Body of a 240 g two-wheel classroom robot; 400 a year. Datum: floor under the axle's middle; x left, y rear, z up, mm.

- Two gearmotors, axle z=22, faceplates x=±27.5: gearbox 12×10×9, then a flattened 12×10×15 can. Wheels start at x=±30, pressed on with 40 N.
- Clamp over them at z=27: screws (±18.2,-9.8), tabs 8×2 at x=±18.
- Battery 51.7×17.5×26.5, centre y=16.85, base z=17, changed from below; door screws (0,0), (0,32). Rear shoe: top z=15, screws (±5,51).
- Driver board 50×29, rear edge notched 5.15 deep from x=7 to x=16, centre y=42.2, underside z=21, screws (±21.5,±11) from centre.
- Deck board 54×57×1.6, underside z=57.5, from y=-4, entering from behind; sounder hangs 8.5 below. An M3×5 cap screw at (11.5,56.05), its head behind the board, keeps it in.
- Ranger 45×20.5, front y=-21.8, cans 16 round at x=±13, z=46.7; holder's screw (0,-19).
- Line sensors look down at (±8,-16.6).
- Rear: M6 switch (x=20.5, z=40.5), light-board screws (x=±6.3, z=19). Six wires enter left, two right.

So many seats in one body, at 400 a year, point to filament printing in PLA, floor on the bed. The tub is 58 mm wide, which leaves 1 mm to each wheel. Walls are 3 mm, the floor 2 mm.

Each motor enters from above, moves outward and drops 10.4 mm, its shaft running down a slot in the wall. The faceplate sits 1.5 mm deep in that wall. The gearbox is squarer than the can, so its lower corners bear on the end of the can's cradle: 40 N on about 6 mm² is 7 MPa.

The battery bay is open below and widens to 53.6 mm at a chamfered mouth. Two straps with sloped haunches stop the battery from rising.

The deck board slides in grooves 1.3 mm deep, roofed at 45° so that they print without support. The rear wall is cut down to let the board in, with a 15 mm gate for the sounder. Wires pass through 4.2 × 4 mm windows, short enough to bridge.

The part in build123d (millimetres):

```python
"""Chassis."""

from build123d import *

SIDES = (-1, 1)  # right, left
UP = (Align.CENTER, Align.CENTER, Align.MIN)
DOWN = (Align.CENTER, Align.CENTER, Align.MAX)
PCB = 1.6
PITCH = 2.54
PILOT, PILOT_DEEP, SCREW_CLEAR, BOSS = 1.7, 5.6, 2.6, 5.6
M3_L = 5
INSERT_D = 4
INSERT_L = 4
CAP_HEAD = 5.5
WHEEL_D = 44
AXLE = WHEEL_D / 2
TUB_W, FRONT, REAR, BOTTOM, RIM = 58, -25, 60, 15, 62
WALL, CORNER, BED_CHAMFER, RIM_ROUND = 3, 5, 0.4, 0.6
FLOOR, REAR_TOP, GATE_W, GATE_SILL = 17, 55.5, 15, 48.5  # top of the floor and of the rear wall, and the gate in that wall
INSIDE = TUB_W / 2 - WALL
WINDOWS, WINDOW_FIRST, WINDOW_PITCH, WINDOW_W, WINDOW_H, SILL = 6, 35.4, 7.2, 4.2, 4, 49.5
WINDOW_Y = [WINDOW_FIRST - k * WINDOW_PITCH for k in range(WINDOWS)]
NOSE_WINDOW_Y, NOSE_WINDOW_W, NOSE_WINDOW_H = -17.7, 4.5, 5.5
SEAT_R, SEAT_SADDLE, NOTCH_W, NOTCH_H = 8.5, 41, 11.2, 5.4
RAIL_DEEP, RAIL_END, RAIL_MOUTH, RAIL_TIP = 1.3, -20, 4, 1  # the grooves that the shield slides in, and the bevel at their mouth
PLAY, SLIDE, RIB, LEAD_IN = 0.2, 0.3, 1.6, 0.5
MOTOR_W = 12
MOTOR_H = 10
GEARBOX_L = 9
CAN_L = 15
BUSH_D = 3.9
MOTOR_FACE, MOTOR_LIFT = 27.5, 10.4  # a motor goes in over the other's tail, then drops
MOTOR_TOP = AXLE + MOTOR_H / 2
POCKET = MOTOR_W / 2 + PLAY
CRADLE_X = 6
CLAMP_T = 2
TAB_X = 18
TAB_W = 8
TAB_L = 1.3
CLAMP_SCREWS = [(side * 18.2, -9.8) for side in SIDES]
LINE_X = 8
LINE_FACE = -13
EYE_RISE = 2
EYE_Y = LINE_FACE - PCB - EYE_RISE  # the modules face forward, to look as far ahead of the axle as the tub allows
BATTERY_D = 17.5
BULKHEAD = POCKET + RIB
BAY_W, BAY_L, BAY_ROOF, BAY_WALL_TOP = 52.6, BATTERY_D + 2 * SLIDE, 46.5, 32
BAY_ENTRY, BAY_MOUTH = 53.6, 1  # it widens downward to a chamfered mouth, so that a tilted battery finds its way
BATTERY_Y = BULKHEAD + BAY_L / 2
STRAP_X, STRAP_W, HAUNCH = 14.5, 5, 4
DOOR_SCREWS = [(0, 0), (0, 32)]
SKID_Y = 51
SKID_SCREWS = [(side * 5, 0) for side in SIDES]
DRIVER_Y = 42.2
DRIVER_Z = 21
DRIVER_HOLES = [(a * 21.5, b * 11) for a in SIDES for b in SIDES]
SWITCH_X = 20.5
SWITCH_Z = 40.5
SWITCH_D = 6
LIGHT_HEADER = (18.3, -4.5)
LIGHT_Z = 23.5
LIGHT_PITCH = 6.3
LIGHT_HOLES = [(side * LIGHT_PITCH, LIGHT_HEADER[1]) for side in SIDES]
LIGHT_SLOT = (-18.3, 34, 7, 4)  # x, z, width and height of the way for its wires
RANGER_L = 45
RANGER_Z = 46.7
RANGER_FACE = FRONT + WALL + PLAY
CANS_APART = 26
CAN_D = 16
CRYSTAL_Y = -7.7
GUIDE_X, GUIDE_T, GUIDE_TOP = 21.3, 3, 48.5
STIRRUP_LEG = 2.2
STIRRUP_W, STIRRUP_SCREW = RANGER_L + 2 * (PLAY + STIRRUP_LEG), (0, RANGER_FACE + BOSS / 2)
SHIELD_L = 57
SHIELD_Y = -4
SHIELD_Z = 57.5
BOW = 2.5
STOP_X, STOP_Y, STOP_SEAT = 11.5, SHIELD_Y + SHIELD_L + SLIDE + CAP_HEAD / 2, 56.5  # the screw whose head stands behind it
STOP_POST, STOP_PAD, STOP_FOOT = 8, 6.2, 49.5  # its pad lies between the rows of solder tails


def shifted(points, at):
    return [(x + at[0], y + at[1]) for x, y in points]


groove, shield_top = INSIDE + RAIL_DEEP, SHIELD_Z + PCB
seat_z = RANGER_Z + SEAT_R - CAN_D / 2
ranger_back = RANGER_FACE + PCB + PLAY
with BuildPart() as chassis:
    # tub, rounded at the front
    with BuildSketch(Plane.XY.offset(BOTTOM)) as plan:
        with Locations((0, (FRONT + REAR) / 2)):
            Rectangle(TUB_W, REAR - FRONT)
        fillet(plan.vertices().group_by(Axis.Y)[0], CORNER)
    extrude(amount=RIM - BOTTOM)
    chamfer(chassis.edges().group_by(Axis.Z)[0], BED_CHAMFER)
    with BuildSketch(Plane.XY.offset(FLOOR)) as room:
        with Locations((0, (FRONT + REAR) / 2)):
            Rectangle(2 * INSIDE, REAR - FRONT - 2 * WALL)
        fillet(room.vertices().group_by(Axis.Y)[0], CORNER - WALL)
    extrude(amount=RIM, mode=Mode.SUBTRACT)
    with Locations((0, REAR, REAR_TOP)):  # the shield slides in over the rear wall
        Box(2 * INSIDE, 3 * WALL, RIM, align=UP, mode=Mode.SUBTRACT)
    with Locations((0, REAR, GATE_SILL)):  # and what hangs under it, through a gate
        Box(GATE_W, 3 * WALL, RIM, align=UP, mode=Mode.SUBTRACT)

    # seats for the ranger's cans, and the notch for its crystal
    with BuildSketch(Plane.XZ.offset(-FRONT)):
        with Locations(*[(side * CANS_APART / 2, seat_z) for side in SIDES]):
            Circle(SEAT_R)
        with Locations((0, seat_z)):
            Rectangle(CANS_APART + 2 * SEAT_R, RIM, align=(Align.CENTER, Align.MIN))
        with Locations((0, SEAT_SADDLE)):
            Rectangle(CANS_APART, RIM, align=(Align.CENTER, Align.MIN))
        with Locations((0, RANGER_Z + CRYSTAL_Y)):
            SlotOverall(NOTCH_W, NOTCH_H)
            Rectangle(NOTCH_W, NOTCH_H, align=(Align.CENTER, Align.MIN))
    extrude(amount=-WALL, mode=Mode.SUBTRACT)
    fillet(chassis.edges().group_by(Axis.Z)[-1], RIM_ROUND)

    # windows for the wires
    with BuildSketch(Plane.YZ):
        with Locations(*[(y, SILL + WINDOW_H / 2) for y in WINDOW_Y]):
            Rectangle(WINDOW_W, WINDOW_H)
        with Locations((NOSE_WINDOW_Y, SILL + NOSE_WINDOW_H / 2)):
            Rectangle(NOSE_WINDOW_W, NOSE_WINDOW_H)
    extrude(amount=TUB_W, both=True, mode=Mode.SUBTRACT)

    # grooves for the shield, roofed at 45 degrees; the rims end in a bevel that leads it in
    with BuildSketch(Plane.XZ.offset(-RAIL_END)):
        Polygon((-groove, SHIELD_Z), (groove, SHIELD_Z), (groove, shield_top), (INSIDE, shield_top + RAIL_DEEP),
                (-INSIDE, shield_top + RAIL_DEEP), (-groove, shield_top), align=None)
    extrude(amount=RAIL_END - REAR, mode=Mode.SUBTRACT)
    with BuildSketch(Plane.XY.offset(SHIELD_Z)):
        tip = TUB_W / 2 - RAIL_TIP
        Polygon((-INSIDE, REAR - RAIL_MOUTH), (INSIDE, REAR - RAIL_MOUTH), (tip, REAR), (-tip, REAR), align=None)
    extrude(amount=RIM, mode=Mode.SUBTRACT)

    # battery bay, open downward: two walls, and two straps whose haunches stop the battery
    with Locations((0, BATTERY_Y, FLOOR)):
        Box(2 * INSIDE, BAY_L + 2 * RIB, BAY_WALL_TOP - FLOOR, align=UP)
    with BuildSketch(Plane.YZ, mode=Mode.PRIVATE) as bay:
        with Locations((BATTERY_Y, BOTTOM)):
            Rectangle(BAY_L, BAY_ROOF - BOTTOM, align=(Align.CENTER, Align.MIN))
        chamfer(bay.vertices().group_by(Axis.Y)[-1], HAUNCH)
    with BuildSketch(Plane.YZ, mode=Mode.PRIVATE) as strap:
        with Locations((BATTERY_Y, FLOOR)):
            Rectangle(BAY_L + 2 * RIB, BAY_ROOF + RIB - FLOOR, align=(Align.CENTER, Align.MIN))
        chamfer(strap.vertices().group_by(Axis.Y)[-1], HAUNCH)
    for side in SIDES:
        extrude(Pos(side * STRAP_X) * strap.sketch, amount=STRAP_W / 2, both=True)
    extrude(bay.sketch, amount=BAY_W / 2, both=True, mode=Mode.SUBTRACT)
    with BuildSketch(Plane.XZ.offset(-BATTERY_Y)):
        Polygon((0, BOTTOM), (BAY_ENTRY / 2, BOTTOM), (BAY_ENTRY / 2, BAY_WALL_TOP), (BAY_W / 2, BAY_ROOF - HAUNCH), (0, BAY_ROOF - HAUNCH), align=None)
        mirror(about=Plane.YZ)
    extrude(amount=BAY_L / 2, both=True, mode=Mode.SUBTRACT)
    chamfer(chassis.faces().sort_by(Axis.Z)[0].inner_wires().edges(), BAY_MOUTH)

    # motor pockets
    with Locations(*[(side * (CRADLE_X + INSIDE) / 2, 0, FLOOR) for side in SIDES]):
        Box(INSIDE - CRADLE_X, 2 * BULKHEAD, MOTOR_TOP - FLOOR, align=UP)
    with Locations(*[(x, y, FLOOR) for x, y in CLAMP_SCREWS]):
        Cylinder(BOSS / 2, MOTOR_TOP - FLOOR, align=UP)
    with BuildSketch(Plane.YZ):  # the can's cradle: the gearbox's corners bear on its end
        with Locations((0, AXLE)):
            Circle(POCKET)
            Rectangle(2 * POCKET, MOTOR_H, mode=Mode.INTERSECT)
            Rectangle(2 * POCKET, MOTOR_H / 2, align=(Align.CENTER, Align.MIN))
        Polygon((-POCKET, MOTOR_TOP - LEAD_IN), (POCKET, MOTOR_TOP - LEAD_IN), (POCKET, MOTOR_TOP), (-POCKET - LEAD_IN, MOTOR_TOP), align=None)
    extrude(amount=INSIDE, both=True, mode=Mode.SUBTRACT)
    recess_top, shoulder = MOTOR_TOP + MOTOR_LIFT + PLAY, MOTOR_FACE - GEARBOX_L - PLAY
    with BuildSketch(Plane.XZ):  # the gearbox's pocket, and its way down the wall
        Polygon((shoulder, AXLE - MOTOR_H / 2), (MOTOR_FACE, AXLE - MOTOR_H / 2), (MOTOR_FACE, recess_top),
                (INSIDE, recess_top + MOTOR_FACE - INSIDE), (shoulder, recess_top), align=None)
        mirror(about=Plane.YZ)
    extrude(amount=POCKET, both=True, mode=Mode.SUBTRACT)
    with BuildSketch(Plane.YZ.offset(INSIDE)) as shaft_slot:
        SlotCenterPoint((0, AXLE + MOTOR_LIFT / 2), (0, AXLE), BUSH_D + 2 * PLAY)
    extrude(amount=WALL, mode=Mode.SUBTRACT)
    extrude(mirror(shaft_slot.sketch, Plane.YZ, mode=Mode.PRIVATE), amount=WALL, dir=(-1, 0, 0), mode=Mode.SUBTRACT)
    with Locations(*[(side * TAB_X, POCKET, MOTOR_TOP) for side in SIDES]):
        Box(TAB_W + 2 * SLIDE, 2 * RIB, CLAMP_T + SLIDE, align=UP, mode=Mode.SUBTRACT)

    # the line modules' windows, and the floor's holes for inserts and screws
    with Locations((*DOOR_SCREWS[0], FLOOR)):  # it fits between the motors' tails
        Box(2 * (MOTOR_FACE - GEARBOX_L - CAN_L - SLIDE), 2 * BULKHEAD, BOTTOM + INSERT_L - FLOOR, align=UP)
    with Locations((*DOOR_SCREWS[1], FLOOR)):
        Box(2 * INSERT_D, 10, BOTTOM + INSERT_L - FLOOR, align=UP)
    with BuildSketch(Plane.XY.offset(BOTTOM)):
        with Locations(*[(side * LINE_X, EYE_Y - TAB_L / 2) for side in SIDES]):
            RectangleRounded(10, 6.4, 1.5)
        with Locations(*DOOR_SCREWS):
            Circle(INSERT_D / 2)
        with Locations(*shifted(SKID_SCREWS, (0, SKID_Y)), STIRRUP_SCREW):
            Circle(SCREW_CLEAR / 2)
    extrude(amount=DRIVER_Z - BOTTOM, mode=Mode.SUBTRACT)

    # guides for the ranger and its stirrup
    with Locations(*[(side * (GUIDE_X + INSIDE) / 2, FRONT + WALL, FLOOR) for side in SIDES]):
        Box(INSIDE - GUIDE_X, ranger_back + GUIDE_T - FRONT - WALL, GUIDE_TOP - FLOOR, align=(Align.CENTER, Align.MIN, Align.MIN))
    with Locations((0, RANGER_FACE + PCB / 2, FLOOR)):
        Box(STIRRUP_W + 2 * SLIDE, PCB + 2 * PLAY, RIM, align=UP, mode=Mode.SUBTRACT)

    # the shield's stops: a block in the right groove, and a post for the screw behind it
    with Locations((-(INSIDE + groove) / 2, SHIELD_Y + BOW - PLAY / 2 - RIB, SHIELD_Z)):
        Box(RAIL_DEEP, 2 * RIB, PCB + RAIL_DEEP, align=UP)
    with BuildSketch(Plane.YZ.offset(STOP_X)):
        face, wall = STOP_Y - STOP_POST / 2, REAR - WALL
        Polygon((face, REAR_TOP), (face, STOP_FOOT), (wall, STOP_FOOT - wall + face), (wall, REAR_TOP), align=None)
    extrude(amount=STOP_POST / 2, both=True)
    with Locations((STOP_X, STOP_Y, STOP_SEAT)):
        Cylinder(STOP_PAD / 2, STOP_SEAT - REAR_TOP, align=DOWN)
        Cylinder(INSERT_D / 2, M3_L + 1, align=DOWN, mode=Mode.SUBTRACT)

    # bosses for the driver and the light stick
    with Locations(*[(x, DRIVER_Y + y, FLOOR) for x, y in DRIVER_HOLES]):
        Cylinder(BOSS / 2, DRIVER_Z - FLOOR, align=UP)
    with Locations(*[(x, REAR - WALL, FLOOR) for x, y in LIGHT_HOLES]):
        Box(BOSS, 2 * WALL, DRIVER_Z - FLOOR, align=UP)
    with Locations(*[(x, y, MOTOR_TOP) for x, y in CLAMP_SCREWS], *[(x, DRIVER_Y + y, DRIVER_Z) for x, y in DRIVER_HOLES]):
        Cylinder(PILOT / 2, PILOT_DEEP - 0.2, align=DOWN, mode=Mode.SUBTRACT)

    # rear wall: switch, and the light stick's wires, pins and screws
    with BuildSketch(Plane.XZ.offset(-REAR)):
        with Locations((SWITCH_X, SWITCH_Z)):
            Circle(SWITCH_D / 2 + PLAY)
        with Locations(LIGHT_SLOT[:2]):
            RectangleRounded(*LIGHT_SLOT[2:], 1)
        with Locations((-LIGHT_HEADER[0], LIGHT_Z + LIGHT_HEADER[1])):
            Rectangle(3 * PITCH + 0.4, 2.6)
    extrude(amount=WALL, mode=Mode.SUBTRACT)
    with BuildSketch(Plane.XZ.offset(-REAR)):
        with Locations(*[(x, LIGHT_Z + y) for x, y in LIGHT_HOLES]):
            Circle(PILOT / 2)
    extrude(amount=2 * WALL, mode=Mode.SUBTRACT)

result = chassis.part
```
